The motor that turns a rover's arm hangs on a 4 mm plate below an 8 mm plate, and three of these parts keep the two plates parallel, 27 mm apart. Seen from the motor's axis they stand 36 mm to the left, 36 mm to the right and 27 mm to the rear, where the upper plate has M5 threads and the lower one clearance holes. The pinion's teeth turn between them at a radius of 15 mm. At the joint's peak torque each post takes about 200 N sideways. The place is inside the body and dry; three a year are enough.

The gap has to be exact and the load is small, so a plain turned sleeve with a screw through it does the job. A post with its own threads would need two screws and more work.

I part it off 12 mm 6061-T6 bar at 27 mm and drill it 5.5 mm for an M5 screw, which runs from below into the upper plate. At the rear position the 6 mm radius leaves 27 - 15 - 6 = 6 mm to the pinion's teeth.

With both ends clamped flat, 200 N bends the sleeve with 200 × 13.5 = 2,700 Nmm. Over a section modulus of 162 mm³ that is 17 MPa. The ends have 0.5 mm chamfers, which leave about 62 mm² of face. A screw tightened to 7 kN presses that with 113 MPa, well under yield. All three are faced to one length, as a difference would tilt the motor.

The part in CadQuery (millimetres):

```python
"""Slew post."""

import cadquery as cq

CLEAR = {2: 2.4, 2.5: 2.9, 3: 3.4, 4: 4.5, 5: 5.5, 6: 6.6, 8: 8.2}
DECK_Z = 400
DECK_T = 3
WALL_TOP_Z = DECK_Z - DECK_T
BACKING_T = 8
SLEW_MOTOR_Z = 358
SLEW_PLATE_T = 4

bore = CLEAR[5]
outside = 12
length = WALL_TOP_Z - BACKING_T - SLEW_MOTOR_Z - SLEW_PLATE_T
edge = 0.5

result = (
    cq.Workplane("XY")
    .circle(outside / 2)
    .circle(bore / 2)
    .extrude(length)
    .faces("|Z")
    .edges()
    .chamfer(edge)
)
```
